The inner end of a winch strap loops round a loose tube, 12 mm outside, 8.2 mm bore and 48 mm long. This part passes through that tube and ties it to the drum's two flanges. From the left flange's outer face as zero, the tube lies at 3.5 to 51.5 mm and the right flange's outer face at 57.5 mm; each flange is 1.5 mm thick with a 6.4 mm hole. The hub's surface is 8 mm from the hole's centre, with a weld round it. The frame's fixed cheeks stand at -12 and 71 mm. Normally three wraps of strap take most of the pull, but if the strap is run right out the full 4.0 kN overload arrives here. It must go in after the drum is welded. Yearly need: 50,000.

With the strap run out, the stiff tube carries the bending along its length and loads the pin only near its ends. At worst the loose tube has slid against the right flange. Then 1.8 kN acts 7.25 mm from the left flange's middle and gives 13 Nm, or about 600 MPa in a 6 mm round. So the pin is 23MnB4, cold headed, hardened to 34 HRC and zinc plated.

It goes in from the left until its 9 mm head meets the flange. A bought clip on a 5 mm groove holds the other end, so no riveting is needed on a finished drum. The head leaves 3.5 mm to the hub for the weld, and the 11 mm clip leaves 2.5 mm.

The groove starts 58.25 mm from the head. That gives 0.75 mm of end play, which absorbs errors in the welded flange spacing. The tip ends at 61.25 mm and is bevelled to find the second hole.

CAD program (CadQuery, mm):

```python
"""Anchor pin."""

import cadquery as cq

FLANGE_T = 1.5
PLAIN_X = -26.5
CROSS_H = 1.5
GEAR_X = 28
ANCHOR_D = 6
ANCHOR_HEAD_D, ANCHOR_HEAD_H, ANCHOR_TIP, ANCHOR_PLAY = 9, 2.5, 3, 0.75
ANCHOR_CLIP, CLIP_PLAY = dict(groove=5, d=11, t=0.7), 0.05  # DIN 6799 5
ANCHOR_X = PLAIN_X - FLANGE_T - CROSS_H
ANCHOR_GRIP = GEAR_X + ANCHOR_PLAY - ANCHOR_X


def tube(d, bore, length):
    return cq.Workplane("XY").circle(d / 2).circle(bore / 2).extrude(length)


def turned(profile):
    """A solid about z from (r, z) corners."""
    return cq.Workplane("XZ").polyline(profile).close().revolve(360, (0, 0, 0), (0, 1, 0))


def clip_groove(clip):
    return tube(clip["d"], clip["groove"], clip["t"] + CLIP_PLAY)


def anchor_profile():
    r, head, tip = ANCHOR_D / 2, ANCHOR_HEAD_D / 2, ANCHOR_GRIP + ANCHOR_TIP
    return [(0, -ANCHOR_HEAD_H), (head - 0.5, -ANCHOR_HEAD_H), (head, 0.5 - ANCHOR_HEAD_H), (head, 0), (r, 0), (r, tip - 0.5), (r - 0.5, tip), (0, tip)]


body, groove = turned(anchor_profile()), clip_groove(ANCHOR_CLIP)
result = body.cut(groove.translate((0, 0, ANCHOR_GRIP)))
```
